Plain bearing for the undriven side of a small robot's joints. Each robot has 15, so 1,500 are needed a year.

- Datum: outer face of the moving link's cheek, on the joint axis.
- Cheek: aluminium, 1.52 mm thick, with a reamed 8.00 mm hole. Round the hole it is at least 16 mm across.
- Journal: a fixed stainless sleeve, 4.86 mm in diameter, through the hole.
- Inboard: the servo's boss ends 0.4 mm from the cheek's inner face.
- Outboard: a 5.7 mm screw head sits 1.2 mm from the datum. The link must keep 0.4 mm of end play there too.
- Motion: swings of up to 130°, at up to 545° a second.
- Load: about 80 N radially at peak, when a neighbouring 2.8 N·m drive stalls with the robot on one leg.
- No greasing; dry rooms with carpet fluff.

The bush must run dry on steel and stay in a thin sheet. Acetal does the first. It turns cleanly from bar, with seat, flange and bore cut in one chucking, so they are true to each other.

The seat is 8.08 mm, a 0.08 mm press in the reamed hole, and as long as the cheek is thick. Its end has a 0.3 mm chamfer to start it. The press closes the 5.0 mm bore by about as much, so of the 0.14 mm play on the sleeve 0.06 is left.

A flange, 10.5 mm across and 0.8 mm thick, stops the bush at the cheek's outer face. It leaves 0.4 mm to the screw head, whose 5.7 mm overlaps the bore and keeps the link on. The flange also lengthens the bearing to 2.32 mm: 80 / (5 × 2.32) = 7 MPa at peak, well below acetal's yield.

The model, in OpenSCAD:

```openscad
// Idler bush.

$fn = 96;

T = 1.52;  // bracket sheet
BUSH_BORE = 5;
BUSH_SEAT = 8;
BUSH_PRESS = 0.08;
BUSH_FLANGE = 10.5;
BUSH_FLANGE_T = 0.8;
LEAD_IN = 0.3;

module bush() {
    seat_r = (BUSH_SEAT + BUSH_PRESS) / 2;

    rotate_extrude()
        polygon([
            [BUSH_BORE / 2, -T],
            [seat_r - LEAD_IN, -T],
            [seat_r, -T + LEAD_IN],
            [seat_r, 0],
            [BUSH_FLANGE / 2, 0],
            [BUSH_FLANGE / 2, BUSH_FLANGE_T],
            [BUSH_BORE / 2, BUSH_FLANGE_T]
        ]);
}

bush();
```
